A spraying drone needs a tank for 20 litres of farm chemicals, fixed in its frame. From a datum on the ground under the frame's centre, x runs to the tail and z up. The tank lowers between beams 260 mm apart and rests on two 22 mm wide supports at y ±142.5 mm, whose tops pass through z 549 at x -128 and z 519 at x 96. Between the beams, x may run from -210 to 97 mm. Above them a nose cover stands at x -207, and from y ±74 it slants back to x -144 at y ±142. Fixing bosses join its sides at y ±125 mm: x -106, z 536 and x 66, z 512. Two filler rings need openings of 162.8 x 94.8 mm, centred at x -26, y ±89, z 675 and leaning 10° outward. The rings' skirts, 187 x 117 mm inside, reach 13 mm down round the necks. A pump hangs on bosses at x -10 and 4, y ±33, z 250. A filter with a 25 mm inlet joins at x -65, z 256, facing down and leaning 40° forward. 1,500 a year.

The tank must be narrow between the beams and wide above them, closed, and proof against sprays. HDPE resists them and can be welded to its fittings. Rotational moulding makes the hollow shape in one piece, and its simple mould suits 1,500 a year.

Three bodies make up the form. The head is 296 mm wide and its shoulder lies on the supports, so the liquid's 200 N presses on them and not on screws. The waist is 250 mm wide, 5 mm clear of each beam. The sump narrows to 218 mm and slopes toward the outlet and a flat floor for the pump. I estimate 22 litres to the brim; a filling test will show.

The wall is 3 mm, and outside edges are rounded to 6 mm so that powder coats them evenly. The rims of the finger hollows are rounded to 3 mm, for at sharp rims the wall would come out uneven. The corners where the bodies, necks and outlet meet are still sharp in the model. Moulded like that, the wall would come out thin in them, also at the loaded shoulder, so the mould's drawing asks for a radius of 3 mm in every one, and the mould may not be cut from the model alone. At the shoulder this radius ends 3.5 mm short of the supports. The mould parts at the shoulder, and the necks' outer walls stand upright so that they release. Each side has a finger hollow for lifting the empty tank; it is 7 mm deep and its top slopes at 45°, so it gives no safe hold on a full one. In a plain two-part mould the hollows would lock in the upper half, for shrinkage draws each side in by only about 4 mm. So the mould has a loose piece for each hollow, drawn out sideways. The two mouths are milled and the outlet is drilled, because moulded openings would vary too much for the rings and filter.

The model, in CadQuery:

```python
"""Tank."""

import math
import cadquery as cq

TANK_WALL, TANK_R, TANK_FRONT, TANK_REAR, TANK_FLOOR, TANK_WAIST_Y = 3, 6, -202, 94, 250, 125
SHOULDER = ((-128, 0, 549), (-128, 100, 549), (96, 0, 519))
TANK_HEAD = [SHOULDER, ((-128, 148, 520), (90, 148, 520), (0, 146, 590)), ((TANK_FRONT, 0, 540), (TANK_FRONT, 60, 540), (TANK_FRONT, 0, 600)),
             ((TANK_FRONT, 73, 540), (-128, 148, 540), (TANK_FRONT, 73, 600)), ((TANK_FRONT, 0, 615), (TANK_FRONT, 60, 615), (-166, 0, 644)),
             ((-100, 0, 644), (0, 0, 644), (0, 50, 644)), ((-160, 86, 644), (40, 86, 644), (0, 147, 592)), ((TANK_FRONT, 74, 615), (-166, 86, 644), (-130, 147, 583)),
             ((TANK_REAR, 0, 520), (TANK_REAR, 60, 520), (TANK_REAR, 0, 580)), ((TANK_REAR, 0, 596), (TANK_REAR, 60, 596), (62, 0, 644))]
TANK_WAIST = [((-128, 0, 570), (-128, 100, 570), (96, 0, 540)), ((0, TANK_WAIST_Y, 450), (50, TANK_WAIST_Y, 450), (0, TANK_WAIST_Y, 500)), ((-201, 0, 500), (-201, 60, 500), (-201, 0, 550)),
              ((-199, 66, 500), (-142, 128, 500), (-199, 66, 550)), ((92, 0, 450), (92, 60, 450), (92, 0, 500)), ((-150, 128, 474), (90, 128, 423), (-150, 100, 452)),
              ((-150, 0, 452), (90, 0, 401), (-150, 60, 452))]
TANK_SUMP = [((-100, 0, 500), (0, 0, 500), (0, 50, 500)), ((0, 109, 300), (50, 109, 300), (0, 109, 400)), ((-196, 0, 450), (-196, 60, 450), (-196, 0, 500)),
             ((-196, 0, 428), (-196, 60, 428), (-55, 0, TANK_FLOOR)), ((-196, 84, 428), (-55, 84, TANK_FLOOR), (-120, 109, 400)), ((-196, 64, 450), (-152, 109, 450), (-196, 64, 500)),
             ((-50, 0, TANK_FLOOR), (0, 0, TANK_FLOOR), (0, 50, TANK_FLOOR)), ((-50, 62, TANK_FLOOR), (20, 62, TANK_FLOOR), (0, 109, 276)),
             ((72, 0, 320), (72, 60, 320), (72, 0, 400)), ((72, 0, 322), (72, 60, 322), (14, 0, TANK_FLOOR))]
TANK_CHANNEL = [((-100, 0, 634), (0, 0, 634), (0, 30, 634)), ((-100, 38, 634), (0, 38, 634), (0, 52, 644))]
TANK_GRIP = [((-16, 140, 552), (2, 140, 552), (-4, 139, 576)), ((-16, 140, 552), (-28, 139, 576), (-24, 148, 545)), ((2, 140, 552), (7, 139, 576), (10, 148, 545)),
             ((-16, 140, 552), (2, 140, 552), (10, 148, 545)), ((-28, 139, 576), (7, 139, 576), (10, 148, 585))]
GRIP_RIM_R = 3
LID_AT = (-26, 92, 692)
LID_TILT = 10
RING_BOTTOM = -30
NECK_L, NECK_W, NECK_R = 183, 113, 16  # 2 mm clear of the ring all round, for the scatter of its shrinkage
NECK_TOP = -17
MOUTH_L = 160
MOUTH_W = 92
MOUTH_R = 10
SPIGOT_T = 1.2
SPIGOT_PLAY = 0.2
OUTLET_AT, OUTLET_TILT, OUTLET_D, OUTLET_L, OUTLET_BORE = (-50, 0, 274), 40, 44, 24, 25
Z = cq.Vector(0, 0, 1)
OUTLET = cq.Location(cq.Vector(*OUTLET_AT), cq.Vector(0, 1, 0), 180 + OUTLET_TILT)


def facet_plane(corners, inside, inset=0):
    a, b, c = [cq.Vector(p) for p in corners]
    normal = (b - a).cross(c - a).normalized()
    if normal.dot(a - cq.Vector(inside)) < 0:
        normal = normal * -1
    return cq.Plane(a - normal * inset, b - a, normal)


def faceted(facets, inside, inset=0, mirrored=True, reach=330):
    """The convex body round the point inside, bounded by the facets moved in by inset."""
    planes = [facet_plane(corners, inside, inset) for corners in facets]
    if mirrored:
        # a facet square to the middle plane is its own mirror image
        planes += [facet_plane([(x, -y, z) for x, y, z in corners], inside, inset)
                   for corners, plane in zip(facets, planes) if abs(plane.zDir.y) > 1e-6]
    body = cq.Workplane("XY", origin=inside).box(2 * reach, 2 * reach, 2 * reach)
    for plane in planes:
        body = body.cut(cq.Workplane(plane).rect(8 * reach, 8 * reach).extrude(4 * reach))
    return body


def shell_solids(body, thickness):
    """The solids within the two skins of the shelled body, the smaller one first."""
    skins = body.solids().val().shell([], thickness).Shells()
    return sorted([cq.Solid.makeSolid(skin) for skin in skins], key=lambda s: s.Volume())


def softened(core, r):
    """The body grown by r, so that all its edges are rounded."""
    return cq.Workplane(obj=shell_solids(core, r)[-1])


TANK_IN = (-30, 0, 580)


def lid_place(side):
    return cq.Location(cq.Vector(LID_AT[0], side * LID_AT[1], LID_AT[2]), cq.Vector(1, 0, 0), -side * LID_TILT)


def octagon(x0, x1, y0, y1, cut):
    return [(x0 + cut, y0), (x1 - cut, y0), (x1, y0 + cut), (x1, y1 - cut), (x1 - cut, y1), (x0 + cut, y1), (x0, y1 - cut), (x0, y0 + cut)]


def tank_grips(grown=0):
    """A hollow for the fingers in each side, closed at the top under the neck. A loose piece of the mould forms it"""
    grip = softened(faceted(TANK_GRIP, (-4, 160, 565), TANK_R, mirrored=False, reach=60), TANK_R + grown)
    return [grip, grip.mirror("XZ")]


def tank_neck():
    """The right neck. Its outer wall stands upright, so that it leaves the mould"""
    x, y, cut, top = NECK_L / 2 - TANK_R, NECK_W / 2 - TANK_R, NECK_R - TANK_R, NECK_TOP - TANK_R
    lean = math.tan(math.radians(LID_TILT + 0.5))
    rim = [cq.Vector(*c, top) for c in octagon(-x, x, -y, y + (RING_BOTTOM - top) * lean, cut)]
    walls = [(a, b, a + cq.Vector(0, lean if min(a.y, b.y) > 0 else 0, -1) * 50) for a, b in zip(rim, rim[1:] + rim[:1])]
    facets = [*walls, rim[:3], [p - Z * 65 for p in rim[:3]]]
    neck = softened(faceted(facets, (0, 0, top - 20), mirrored=False), TANK_R)
    return cq.Workplane(obj=neck.val().moved(lid_place(1)))


def tank_outlet():
    flat = OUTLET_D / 2 - 4
    rim = cq.Wire.makePolygon([cq.Vector(*c, OUTLET_L - TANK_R) for c in octagon(-flat, flat, -flat, flat, 10)], close=True)
    return softened(cq.Workplane(obj=cq.Solid.extrudeLinear(rim.moved(OUTLET), [], Z * 50)), TANK_R)


def tank_hull():
    """The corners where its bodies meet are sharp here; the mould's drawing rounds them to 3 mm"""
    neck = tank_neck()
    return (
        softened(faceted(TANK_HEAD, TANK_IN, TANK_R), TANK_R)
        .cut(softened(faceted(TANK_CHANNEL, (-50, 0, 660), TANK_R, reach=200), TANK_R))
        .union(softened(faceted(TANK_WAIST, (-30, 0, 490), TANK_R), TANK_R))
        .union(softened(faceted(TANK_SUMP, (-30, 0, 400), TANK_R), TANK_R))
        .union(neck)
        .union(neck.mirror("XZ"))
        .union(tank_outlet())
    )


def tank_body(hull):
    """The outside, with the rims of the finger hollows rounded"""
    body = hull
    for grip in tank_grips():
        body = body.cut(grip)

    def on_rim(edge):
        middle = edge.positionAt(0.5)
        return -50 < middle.x < 25 and abs(middle.y) > 145.5 and 543 < middle.z < 587

    return body.edges().filter(on_rim).fillet(GRIP_RIM_R)


def tank_room(hull):
    room = cq.Workplane(obj=shell_solids(hull, -TANK_WALL)[0])
    for grip in tank_grips(TANK_WALL):
        room = room.cut(grip)
    return room


def mouth(grown=0):
    """The opening of the filling mouth through the top of the neck, or a larger one."""
    return (
        cq.Workplane("XY", origin=(0, 0, NECK_TOP - TANK_WALL - 1))
        .rect(MOUTH_L + 2 * grown, MOUTH_W + 2 * grown)
        .extrude(TANK_WALL + 2)
        .edges("|Z")
        .fillet(MOUTH_R + grown)
    )


def outlet_bore():
    """The bore of the outlet, with the drill's point."""
    r, depth = OUTLET_BORE / 2, TANK_WALL + 2
    bore = (
        cq.Workplane("XZ")
        .polyline([(0, 1), (r, 1), (r, -depth), (0, -depth - 0.6 * r)])
        .close()
        .revolve(360, (0, 0, 0), (0, 1, 0))
    )
    return cq.Workplane(obj=bore.val().moved(OUTLET * cq.Location(cq.Vector(0, 0, OUTLET_L))))


hull = tank_hull()
tank = tank_body(hull).cut(tank_room(hull))
for side in (-1, 1):
    tank = tank.cut(cq.Workplane(obj=mouth(SPIGOT_T + SPIGOT_PLAY).val().moved(lid_place(side))))
tank = tank.cut(outlet_bore())

result = tank
```
